The planting lever moves forward and back, and must also tip sideways by 19 degrees into a side branch of its slot. This piece carries the sideways hinge. It stands on the face of the lever's cheek, a 4 mm steel plate.

The hinge axis is parallel to that face and 14 mm above it. The lever's foot, 4 mm thick with a 5.2 mm hole and an end rounded to 12 mm radius about it, lies flat against your piece. An M5 x 16 screw and a lock nut, 6.2 mm high, hold the two together. The lever must stay where it is tipped, by friction.

The hand pushes with 60 N along the hinge axis, 100 mm from it. The joint sits under a console, in damp and dust. 500 a year.

The push twists the upright plate with 60 N x 100 mm = 6 N m. A section of 28 x 4 mm sees 6,000 / (28 x 16 / 3) = 40 MPa, and S355 leaves a wide margin for the weld along its foot.

Four millimetres also suits the screw: foot, yoke and lock nut take 14.2 of its 16 mm.

The plate is 28 mm wide and 24 mm high, with 2 mm corners. Its lower edge is 14 mm below the hole, so the lever's round end clears the cheek by 2 mm. That is too little for a 3 mm weld bead, and on the nut's side the cheek's slanting edge leaves room for only 10 mm of one. So the bead goes round the plate's end away from the grip: 10 mm on the nut's side, the 4 mm of the end, and 6 mm on the lever's side, short of the round end. With a throat of 2.1 mm its polar moment is 570 mm4, and the push, 109 mm from its middle, loads it with 60 x 109 x 7 / 570 = 80 MPa. Beside it the plate bends with 6,000 / (24 x 16 / 6) = 94 MPa. S355 bears both. The width gives the foot a full face to rub on.

The hole is tapped M5. The screw can then be turned until the friction is right, and the nut locks it there. The blank is laser cut, and the thread follows.

CAD program (CadQuery, mm):

```python
"""Gate yoke, drawn from the hinge axis, which is Z; Y points down to the cheek, so the edge at y = 14 is welded on."""

import cadquery as cq

GATE_HINGE = (24, 18)
CHEEK_T = 4

y0, y1 = -10, GATE_HINGE[1] - CHEEK_T

result = (
    cq.Workplane("XY")
    .center(0, (y0 + y1) / 2)
    .rect(28, y1 - y0)
    .extrude(CHEEK_T)
    .edges("|Z")
    .fillet(2)
    .faces(">Z")
    .workplane(origin=(0, 0, 0))
    .hole(5)
)
```
